Where a pack offers only a 22 mm clear patch, a pick-and-place robot needs a small vacuum suction cup for paper and film. The drawn-down cup must stay within that patch.

Requirements:
- 7 N of pull at 0.6 bar of vacuum, kept up when limp film is sucked against the cup.
- Work rises by no more than 2 mm, may lie 5 degrees askew, and may be at 100 °C.
- 50,000 cups a year.
- Fitted by hand with a little water; nothing else holds it.
- It must not leave its nipple before it drops the work.

The nipple is given. Taking its 10 mm flat shoulder as zero, the shank is 5.4 mm across down to 4.5 mm. A barb of 6.5 mm, square at the back and conical at the nose, follows down to 8 mm. Air flows through a 3.5 mm passage. The cup may reach 15 mm below the shoulder.

With 7 N to hold, the floor must be at least 12.2 mm across. I make it 13.5 mm, good for 8.6 N, under an 18 mm lip.

One straight outer cone would leave the skirt 0.74 mm thick at its root, too stiff for so short a skirt. So the 1.2 mm floor is a bevelled disc standing proud of an even skirt, just over 0.5 mm thick. A 0.4 mm blend guards the joint against tearing.

Three staggered rings of 0.3 mm cleats keep film off the port and end the stroke at 1.0 mm. The 3.8 mm port is wider than the nipple's passage and leaves 0.8 mm of floor inside the cleats.

The cup hangs on the barb by a 6.4 mm groove above the port. Compression-moulded silicone takes the heat, but this port would have to stretch 68% to clear a fixed core pin. The pin is loose instead, and leaves through the 4.7 mm bore at 36% stretch.

The model, in FreeCAD:

```python
"""Small cup."""

import math

import FreeCAD as App
import Part
from FreeCAD import Vector

HEIGHT = 12.7  # from the lip plane, z = 0, up to the neck's end at the nipple's shoulder
NIPPLE_SHANK_D = 5.4
NIPPLE_BARB_D = 6.5
BORE_D = NIPPLE_SHANK_D - 0.7
GRIP_LENGTH = 4.5  # the shank's length, from the nipple's shoulder to the back of its barb
GROOVE_D = NIPPLE_BARB_D - 0.1  # the barb drops in and has no play
SOCKET_DEPTH = 9
RAMP_HEIGHT = 0.8  # from the groove down to the port
LIP_EDGE = 0.3
LIP_LAND = 0.45
CLEATS_IN_RING = 4
CLEAT_ARCS = (46, 64, 68)  # degrees between the centres of the round ends, inner ring first
NECK_END_R = 0.2
NECK_ROOT_R = 0.4
SHOULDER_R = 0.8
DISC_FOOT_R = 0.4  # keeps the membrane from tearing at its root
FLOOR_R = 1
MOUTH_R = 0.3  # lead-in at the open ends of bore and port
GROOVE_R = 0.3
LEDGE_R = 0.2  # where the groove meets bore and port; small, so that the roof stays flat
CLEAT_R = 0.15


class Size:
    """The cup's main sizes. Each _z is a height above the lip plane."""

    def __init__(self, lip_d, neck_d, back_d, back_z, floor_d, floor_z, port_d,
                 ring_ds, cleat_width, cleat_height, disc_d=0, disc_z=0):
        self.lip_d = lip_d
        self.neck_d = neck_d
        self.back_d = back_d
        self.back_z = back_z
        self.floor_d = floor_d
        self.floor_z = floor_z
        self.port_d = port_d
        self.ring_ds = ring_ds
        self.cleat_width = cleat_width
        self.cleat_height = cleat_height
        self.disc_d = disc_d  # foot of the floor disc's bevel, where the disc stands proud of the skirt
        self.disc_z = disc_z


SMALL = Size(
    lip_d=18,
    neck_d=9,
    back_d=13,
    back_z=2.5,
    disc_d=14.2,
    disc_z=1.7,  # leaves the skirt an even 0.5 thick, on a floor of 1.2
    floor_d=13.5,
    floor_z=1.3,
    port_d=3.8,
    ring_ds=(6.7, 9.1, 11.5),
    cleat_width=0.7,
    cleat_height=0.3,
)
size = SMALL


def rounded_profile(corners):
    """Face in the XZ plane from (radius, height, blend) corners."""
    points = [Vector(r, 0, z) for r, z, _ in corners]
    arcs = []
    starts = []
    ends = []
    for i, (_, _, blend) in enumerate(corners):
        corner = points[i]
        if not blend:
            starts.append(corner)
            ends.append(corner)
            arcs.append(None)
            continue
        back = (points[i - 1] - corner).normalize()
        ahead = (points[(i + 1) % len(points)] - corner).normalize()
        half = back.getAngle(ahead) / 2
        setback = blend / math.tan(half)
        start = corner + back * setback
        end = corner + ahead * setback
        middle = corner + (back + ahead).normalize() * (blend / math.sin(half) - blend)
        starts.append(start)
        ends.append(end)
        arcs.append(Part.Arc(start, middle, end).toShape())
    edges = []
    for i, arc in enumerate(arcs):
        edges.append(Part.LineSegment(ends[i - 1], starts[i]).toShape())
        if arc:
            edges.append(arc)
    return Part.Face(Part.Wire(edges))


def make_cleat(ring_d, arc):
    """Cleat centred on +x, with round ends and a rounded lower rim."""
    r = ring_d / 2
    w = size.cleat_width / 2
    angle = math.radians(arc / 2)

    def at(radius, side, beyond=0):
        """Point at the cleat's end on the given side, or beyond it along the ring."""
        x = radius * math.cos(angle) - beyond * math.sin(angle)
        y = radius * math.sin(angle) + beyond * math.cos(angle)
        return Vector(x, side * y, size.floor_z)

    outline = Part.Wire([
        Part.Arc(at(r + w, -1), Vector(r + w, 0, size.floor_z), at(r + w, 1)).toShape(),
        Part.Arc(at(r + w, 1), at(r, 1, w), at(r - w, 1)).toShape(),
        Part.Arc(at(r - w, 1), Vector(r - w, 0, size.floor_z), at(r - w, -1)).toShape(),
        Part.Arc(at(r - w, -1), at(r, -1, w), at(r + w, -1)).toShape(),
    ])
    cleat = Part.Face(outline).extrude(Vector(0, 0, -size.cleat_height))
    middle_z = size.floor_z - size.cleat_height / 2
    rim = [e for e in cleat.Edges if e.BoundBox.ZMax < middle_z]
    return cleat.makeFillet(CLEAT_R, rim)


grip_z = HEIGHT - GRIP_LENGTH
socket_z = HEIGHT - SOCKET_DEPTH
disc_foot = [(size.disc_d / 2, size.disc_z, DISC_FOOT_R)] if size.disc_d else []
corners = [  # radius, height, blend
    (size.lip_d / 2 - LIP_LAND, 0, 0),
    (size.lip_d / 2, 0, 0),
    (size.lip_d / 2, LIP_EDGE, 0),
    *disc_foot,
    (size.back_d / 2, size.back_z, SHOULDER_R),
    (size.neck_d / 2, size.back_z, NECK_ROOT_R),
    (size.neck_d / 2, HEIGHT, NECK_END_R),
    (BORE_D / 2, HEIGHT, MOUTH_R),
    (BORE_D / 2, grip_z, LEDGE_R),
    (GROOVE_D / 2, grip_z, GROOVE_R),
    (GROOVE_D / 2, socket_z + RAMP_HEIGHT, GROOVE_R),
    (size.port_d / 2, socket_z, LEDGE_R),
    (size.port_d / 2, size.floor_z, MOUTH_R),
    (size.floor_d / 2, size.floor_z, FLOOR_R),
]

# Lip, skirt, back, neck and socket
body = rounded_profile(corners).revolve(Vector(0, 0, 0), Vector(0, 0, 1), 360)

# Cleats under the floor, each ring half a pitch on from the last
cleats = []
for ring, (ring_d, arc) in enumerate(zip(size.ring_ds, CLEAT_ARCS)):
    cleat = make_cleat(ring_d, arc)
    for i in range(CLEATS_IN_RING):
        turn = (ring / 2 + i) * 360 / CLEATS_IN_RING
        cleats.append(cleat.rotated(Vector(0, 0, 0), Vector(0, 0, 1), turn))

result = body.multiFuse(cleats).removeSplitter()
Part.show(result)
```
